A toothed belt is tightened by pushing its pulley's two bearing feet away from a fixed cross tie. This part sits on the tie and holds the two M8 jack screws that push. The tie is 45 mm square with a 10 mm slot for M8 nuts along the middle of its face.

From the middle of that slot, the feet are centred at ±58 mm sideways and 34 mm up. Each is 20 mm wide and 23 mm high, and its end lies 6.5 mm behind the tie's face. The belt is 75 mm wide and runs between the feet. Its underside is 28 mm above the slot, and it must not touch anything. Each jack pushes with up to 1.1 kN, and the reaction pulls the part off the tie. Six a year, indoors.

The jacks sit above and outside the tie, with the belt between them, which leads to a flat U. I cut it from 10 mm stainless 304 by laser, then drill and tap it.

The base is 146 x 40 mm and lies against the tie, held by two M8 screws at ±25 mm. Two ears, each 30 mm wide, rise to carry the jack threads at ±58 mm and 34 mm up. The opening between them is 86 mm wide, which leaves 5.5 mm beside the belt. Its floor is 20 mm up, 8 mm below the belt.

Thickness follows from the pull. Each jack acts 33 mm outside its fixing screw. That is 36 N m on a section 31 x 10 mm beside the hole, or 70 MPa. Twist from the jack's height makes that about 105 MPa, half the yield. Ten millimetres also gives the M8 jacks eight full threads cut straight into the plate.

The model, in FreeCAD:

```python
"""Tension plate."""

import FreeCAD as App
import Part
from FreeCAD import Vector

BAR = 45
CHEEK_X = 48
CHEEK_T = 20
CHEEK_FOOT = 23
TENSION_T, TENSION_SCREW_X = 10, 25
CLEAR = {3: 3.4, 4: 4.5, 5: 5.5, 6: 6.6, 8: 9, 10: 11, 12: 13.5}
Z = Vector(0, 0, 1)
BOTH = (-1, 1)


def holes(d, depth, points, way=Z):
    """Round holes in a face that looks along way."""
    return [Part.makeCylinder(d / 2, depth, Vector(*p), -way) for p in points]


def mirrored(half):
    return half + [(-c[0], *c[1:]) for c in half[::-1] if c[0]]


jack_x, jack_y = CHEEK_X + CHEEK_T / 2, (BAR + CHEEK_FOOT) / 2
corners = mirrored([(jack_x + 15, -20, 4), (jack_x + 15, jack_y + 15, 4), (jack_x - 15, jack_y + 15, 4), (jack_x - 15, 20, 5)])
points = [Vector(x, y, 0) for x, y, r in corners]
plate = Part.Face(Part.makePolygon(points + points[:1])).extrude(Z * TENSION_T)
for radius in (4, 5):
    middles = [Vector(x, y, TENSION_T / 2) for x, y, r in corners if r == radius]
    edges = [e for e in plate.Edges if any(e.CenterOfMass.distanceToPoint(m) < 0.001 for m in middles)]
    plate = plate.makeFillet(radius, edges)

plate = plate.cut(holes(8, TENSION_T, [(s * jack_x, jack_y, TENSION_T) for s in BOTH]))  # M8 jack screws
plate = plate.cut(holes(CLEAR[8], TENSION_T, [(s * TENSION_SCREW_X, 0, TENSION_T) for s in BOTH]))

result = plate
Part.show(result)
```
